The sides of our cargo wagon lift out by hand. Each hangs on upright posts that drop into sockets on the deck's edge. Please design the post.

Heights are from the stop inside the socket, on which the post stands:
- socket mouth at 75 mm; the opening is 26 x 26 mm;
- a wall band, 102 mm high, is welded to the post's inner face, with its top at 201 mm;
- a push-in plastic plug with a 3 mm head closes the post, level with the band's top.

Worst load: on a 10 degree side slope the whole cargo leans on one wall. Take 430 N at the top of a single post. Snow and slush get into the sockets, and the wall must still pull out at -30 °C. Yearly need: 1,600.

A square tube suits the square socket and gives the band a flat face to weld to. I choose 25 x 25 x 2 mm. In the 26 mm opening it has 0.5 mm of play on each side, so it drops in by hand.

Frozen in, a bare post does not pull out by hand. Slush that freezes in the gap grips 4 x 25 x 75 = 7,500 mm² of aluminium, and at a bond of only 0.1 MPa that is 750 N per post. So I have the lowest 75 mm coated with silicone grease, good to -40 °C, inside, outside and on the sawn end. It is put on only after the band is welded, because silicone spoils the weld, and renewed each autumn. A greased post must still be frozen into its socket at -30 °C and pulled, to prove it.

The length is 201 - 3 = 198 mm, which leaves room for the plug's head.

The load acts 126 mm above the socket's mouth: 430 N x 126 mm = 54 N m. The section modulus is 1,308 mm³, so the stress is 41 MPa. At the band's lower edge, where welding softens the metal, it is about 33 MPa, against roughly 100 for softened 6061. A thicker wall would only add weight to lift.

The post is sawn from stock tube and needs no holes, because gravity holds the wall down.

The model, in build123d:

```python
"""Post."""

from build123d import *

UP = Vector(0, 0, 1)
DECK_Z = 378
TUBE, TUBE_WALL = 25, 2
CRUSH_D = 14
SOCKET_BOLT_Z = 20
WALL_TOP = 606
PLUG_HEAD = 3
POST_Z = DECK_Z + SOCKET_BOLT_Z + CRUSH_D / 2
POST_L = WALL_TOP - PLUG_HEAD - POST_Z


def tube_section(w, h, wall):
    with BuildSketch() as section:
        Rectangle(w, h)
        Rectangle(w - 2 * wall, h - 2 * wall, mode=Mode.SUBTRACT)
    return section.sketch


section = tube_section(TUBE, TUBE, TUBE_WALL)
length = POST_L  # the lowest 75 get silicone grease after welding, against ice

with BuildPart() as piece:
    extrude(section, length, dir=UP)

result = piece.part
```
